Dry air keeps a burner's igniter free of dust. The air comes from a manifold on the far side of a hot upright pipe, and this line has to get past it.

- Datum: the tube's end in the manifold's fitting. x runs right, y towards the manifold's panel, z up.
- That fitting takes 6 mm tube, 14 mm deep, and opens upwards.
- The other end points down at (269, -143.5, 25.2). A 6 mm gland is welded on there, and its nut slides back up the tube.
- The hot pipe's shield is a cylinder of 66 mm radius about x = 172, y = -143.5, and as high as the line.
- The cabinet's top is at z = 83.5.
- Gas valves below are reached from above, and so are the screws in their feet. Keep clear above x = 45 to 267, y = -51.5 to 24.5.
- The line itself must lift out upwards.
- Dry air at 1.7 bar, a few slm.
- 100 a year.

A straight run overhead would pass 46 mm from the hot pipe's axis, inside its 66 mm shield. Going right first, along y = 0, would lie across the gas valves. The free lane runs between them, so I cross at y = -63.5: 11 mm from the shield and 9 mm from the valves' space.

The tube rises 70.5 mm, runs to the lane, follows it for 269 mm, turns in over the igniter and drops. Its top stays 10 mm under the cabinet's. Both ends point down, so once the nuts are off the line lifts straight out.

That makes four right-angle bends of 15 mm radius. The shortest straight, 30 mm, is at the gland, where the nut needs to slide back. The manifold's end keeps 55 mm straight for its ferrules.

The tube is annealed 316L, 6 × 1 mm. A few slm need no more bore than 4 mm, and the steel welds to the gland.

The model, in CadQuery:

```python
"""Rear air tube."""

import cadquery as cq

DEPTH = 457
SIDE_Y = DEPTH / 2
RISER_X = -160
BOSS_OUT = 80
IGNITER_Z = 235
BLOCK_ABOVE = 25
MICA = 1
BLOCK_R = BOSS_OUT + MICA
AIR_PORT = 16
AIR_TUBE = 6
WALL = 1
BEND = {AIR_TUBE: 15}
CONNECTOR_SEAT = 9  # port face to tube end
RESTRICTOR_SEAT = 22  # height of the fitting under the gland, from the igniter's port face to its sealing bead
SEAL_T, TAIL_GLAND = 0.7, 15  # gasket of a face seal; gland of the 1/4 size
SUPPLY_X, AIR_Z = -332, 251
BULKHEAD_HEX = 15
AIR_REGULATOR = 40
NIPPLE = 8
AIR_REGULATOR_Y = SIDE_Y - BULKHEAD_HEX - AIR_REGULATOR / 2
MANIFOLD_Y = AIR_REGULATOR_Y - AIR_REGULATOR / 2 - NIPPLE
MANIFOLD = 25
MANIFOLD_PORTS = (70, 22, 46)
FUEL_RUN_Z, AIR_RUN_Y = 343, 80

START = cq.Vector(SUPPLY_X, MANIFOLD_Y - MANIFOLD_PORTS[1], AIR_Z + MANIFOLD / 2 + CONNECTOR_SEAT)
BEAD = cq.Vector(RISER_X + BLOCK_R + AIR_PORT, 0, IGNITER_Z + BLOCK_ABOVE + RESTRICTOR_SEAT)


def overhead(start, bead, z, lane):
    """A run that rises from a fitting, crosses at height z along y = lane, and drops on to the gland over a bead."""
    return [
        (start.x, start.y, start.z),
        (start.x, start.y, z),
        (start.x, lane, z),
        (bead.x, lane, z),
        (bead.x, bead.y, z),
        (bead.x, bead.y, bead.z + SEAL_T + TAIL_GLAND),
    ]


def bent_tube(d, corners, wall=WALL):
    """A tube through the corners, with its origin at the first."""
    line = [cq.Vector(*p) - cq.Vector(*corners[0]) for p in corners]
    path = cq.Wire.makePolygon(line).fillet(BEND[d])
    return cq.Workplane("XY").circle(d / 2).circle(d / 2 - wall).sweep(path)


result = bent_tube(AIR_TUBE, overhead(START, BEAD, FUEL_RUN_Z, AIR_RUN_Y))
```
